Inside the panel's earth terminal, one conductor has to join the incoming earth cable to the lead that bonds the steel box. Two steel clamp cages stand 17.2 mm apart between centres. Each is 7.5 mm long and 5.6 mm wide inside. Your part passes through both. An M4 screw in each cage presses on its upper face and pulls the cable up against its lower face. Cables go up to 16 mm² copper. The terminal is 43 mm long and its plastic housing will be shaped round the part. Normally no current flows, but in an earth fault the joint must not be the weak link. Expect some damp. One per panel, 500 a year.

The bar should carry a fault about as well as the largest cable. The cages allow 5.6 mm of width; I take 5.2 mm, which leaves 0.2 mm on each side. At 3 mm thick that gives 15.6 mm², close to the cable's 16. Pure copper keeps the resistance low.

The length is 26.7 mm, so 1 mm stands out beyond each cage and the screws always press on full metal. The corners are rounded to 1.5 mm, half the thickness, so that the bar slips through the cages.

There are no holes: the screws only press on it, and a hole would take away section just where the cable touches. A flat blank needed 500 times a year doesn't justify a die, so it is laser-cut from sheet and tumbled to clean the edges. Tin keeps the contact faces from tarnishing in damp air.

CAD program (build123d, mm):

```python
"""Earth current bar."""

from collections import namedtuple
from functools import cache
from build123d import *

Clamp = namedtuple("Clamp", "w l h t thread screw head head_h")
EARTH_CLAMP = Clamp(7.2, 7.5, 12, 0.8, 4, 9, 5.6, 2.6)  # opens 5.6 x 6.5 under its bar
Terminal = namedtuple("Terminal", "pitch clamp span top cage_z wire bar_t well groove")  # groove for a marker: from y, to y, floor
EARTH_TERMINAL = Terminal(8.2, EARTH_CLAMP, 8.6, 38.5, 15.2, 5.5, 3, 4.8, (14.3, 18.7, 30))  # takes 16 mm2, as the phases do


def rect(w, l, at=(0, 0), r=0):
    with BuildSketch() as sketch:
        with Locations(at):
            RectangleRounded(w, l, r) if r else Rectangle(w, l)
    return sketch.sketch


def pad(sketches, start, end, plane=Plane.XY, draft=0, mode=Mode.ADD, blend=0):
    """Extrudes one sketch or several between two levels over a plane; draft narrows them toward the end, whose edges are rounded to `blend`."""
    solids = []
    for sketch in sketches if isinstance(sketches, list) else [sketches]:
        for face in sketch.faces():
            solid = Solid.extrude(face, (0, 0, abs(end - start)))
            if draft:
                solid = solid.draft(solid.faces() - solid.faces().filter_by(Plane.XY), Plane.XY, draft)
            if blend:
                solid = solid.fillet(blend, solid.edges().group_by(Axis.Z)[-1])
            solids.append(plane.offset(start).location * (solid if end > start else solid.mirror(Plane.XY)))
    add(solids, mode=mode)


def slab(sketch, thickness):
    with BuildPart() as part:
        pad(sketch, 0, thickness)
    return part.part


def bar_length(kind):
    return 2 * kind.span + kind.clamp.l + 2


def bar_width(kind):
    return kind.clamp.w - 2 * kind.clamp.t - 0.4


def terminal_bar(kind):
    return slab(rect(bar_width(kind), bar_length(kind), r=kind.bar_t / 2), kind.bar_t)


@cache
def make_earth_bar():
    return terminal_bar(EARTH_TERMINAL)


result = make_earth_bar()
```
